If a palletizing robot's turret overruns its turn at full speed, one part on the turret must absorb 6.7 kJ without passing more than 130 kN to the base, and then be replaced by one fitter from below. With heights from the turret's underside, it sits in a boss with a 60 mm bore from 80 to 205, and strikes the side of a steel bar that lies between 101 and 51 below; the base's surface is 98 below. An M12 thread enters the boss from the front at 175, and 300 are built in each year, plus spares.

A hard pin would spring back or snap, and pass on a huge force. A soft one bends and uses the energy up. In normalised S355, which yields at 335 MPa when 60 mm thick, the plastic moment is 335 × 60³ / 6 = 12.1 kN m, so 6.7 kJ bend it by at most 0.56 rad, or 32°. As the pin tilts, it bears on the bar's top edge, 131 mm below the boss, so bending starts near 92 kN and rises as the steel hardens, which leaves room up to 130.

The pin is plain bar turned to 59.96 mm and 300 long. It ends 3 mm above the base and overlaps the bar by 44. There is no collar, so it drops out downward.

A groove 12.5 mm wide and 54 in diameter takes the M12 set screw that carries it. The groove lies high in the boss, where the pin hardly bends. The surface is blackened and never hardened.

CAD program (CadQuery, mm):

```python
"""Stop pin. Carries the pawl against two of the base's lugs. It hangs on a set screw in its groove, and is renewed from below, in front of the base"""

import cadquery as cq

PLAY = 0.04

WAIST_CASE = (520, 102)  # (diameter, up to z)
BASE_SEAT = 163
STOP_PIN = 60
STOP_BOSS_Z = (80, 205)
STOP_GROOVE, STOP_GROOVE_WIDTH, STOP_GROOVE_Z = 54, 12.5, 175  # for the set screw's point, high in the boss, where the pin hardly bends
PAWL_PAD_TOP = 167
TURRET_SEAT = BASE_SEAT + WAIST_CASE[1]

start = PAWL_PAD_TOP + 3 - TURRET_SEAT

groove = (
    cq.Workplane("XY", origin=(0, 0, STOP_GROOVE_Z - STOP_GROOVE_WIDTH / 2))
    .circle((STOP_PIN + 1) / 2)
    .circle(STOP_GROOVE / 2)
    .extrude(STOP_GROOVE_WIDTH)
)

pin = (
    cq.Workplane("XY", origin=(0, 0, start))
    .circle((STOP_PIN - PLAY) / 2)
    .extrude(STOP_BOSS_Z[1] - start)
    .edges("%CIRCLE")
    .chamfer(1)
    .cut(groove)
)

result = pin
```
